We need a seal under the cast base of a floor-standing machine. A round opening, 375 mm across, is closed from below by a steel plate 418 mm in diameter and 3 mm thick. The plate lies in a flat-bottomed recess 420 mm across and 12 mm deep. Twelve M6 screws hold it, evenly spaced on a 398 mm circle, and their 6 mm heads must not stand below the base. The seal goes between plate and recess. It has to keep out dust and splashes to IP54 and may meet traces of grease. The plate comes off for service. Quantity: 400 a year.

The screws stand in the middle of the land, so a cord inside them would need a groove. A flat ring that covers the whole land does not. I die-cut it from 2 mm NBR sheet, which stands grease. It is 418 mm outside, like the plate, and 376 mm inside, so it does not hang into the opening.

Twelve 6.6 mm holes let the screws through and locate the ring. At least 6.7 mm of rubber remains on each side of a hole. Tightened to 1.6 mm, the ring is squeezed by a fifth. Ring, plate and screw heads then take 1.6 + 3 + 6 = 10.6 mm of the 12 mm recess.

The part in CadQuery (millimetres):

```python
"""Floor gasket."""

import math
import cadquery as cq


def polar(r, angle):
    return r * math.cos(math.radians(angle)), r * math.sin(math.radians(angle))


def ring(d, count, first=0):
    return [polar(d / 2, first + 360 * k / count) for k in range(count)]


CLEAR = {4: 4.5, 5: 5.5, 6: 6.6, 8: 9, 10: 11, 12: 13.5, 16: 17.5}
GASKET = 2
BASE_ROOM_D = 376
FLOOR_PLATE_D = 418
FLOOR_AT = ring(398, 12, 15)


result = (
    cq.Workplane("XY")
    .circle(FLOOR_PLATE_D / 2)
    .circle(BASE_ROOM_D / 2)
    .pushPoints(FLOOR_AT)
    .circle(CLEAR[6] / 2)
    .extrude(GASKET)
)
```
